A lock nut clamps the inner rings of a bearing pair on a ball screw's end, but the thread starts too far away for it to reach them. Bridge the gap.

The journal is 8 mm, ground to k5. Counted from the inner ring's face, its M8 × 1 thread runs from 7.5 to 17.5 mm. The nut is 6.5 mm long and must sit wholly on full thread; it is tightened to 2 N m. The inner ring is 12.5 mm across its face. The outer ring begins at 12.7 mm and stands still while everything on the screw turns, at up to 3,000 rpm. The bearing's preload depends on how squarely the nut's force arrives. 400 a year.

Squareness matters most here. The sleeve is turned and reamed on the bar from C45, parted off, then faced to length in a collet so that its ends are parallel. It is blackened against rust.

The length is 9.5 mm. The nut then sits from 9.5 to 16 mm, with 2 mm of thread behind it and 1.5 in front.

With an outside diameter of 12 mm it bears on the inner ring's face out to 11.4 mm and cannot touch the standing outer ring. The 8.05 mm bore slides over the ground journal. All edges have 0.3 mm chamfers.

At 2 N m the nut presses with about 2 / (0.2 × 0.008) = 1,250 N. The smallest end face is about 43 mm², so the pressure is 29 MPa, far below what the steel bears.

The part in build123d (millimetres):

```python
"""Spacer."""

from build123d import *

LEAD_IN = 0.3  # chamfer of all edges, inside and out
SPACER_D, SPACER_BORE_D, SPACER_L = 12, 8.05, 9.5


def turned(points):
    """A body of revolution about z from its (radius, z) outline."""
    with BuildPart() as body:
        with BuildSketch(Plane.XZ):
            Polygon(*points, align=None)
        revolve(axis=Axis.Z)
    return body.part


inner, outer = SPACER_BORE_D / 2, SPACER_D / 2

result = turned([(inner + LEAD_IN, 0), (outer - LEAD_IN, 0), (outer, LEAD_IN), (outer, SPACER_L - LEAD_IN), (outer - LEAD_IN, SPACER_L),
               (inner + LEAD_IN, SPACER_L), (inner, SPACER_L - LEAD_IN), (inner, LEAD_IN)])
```
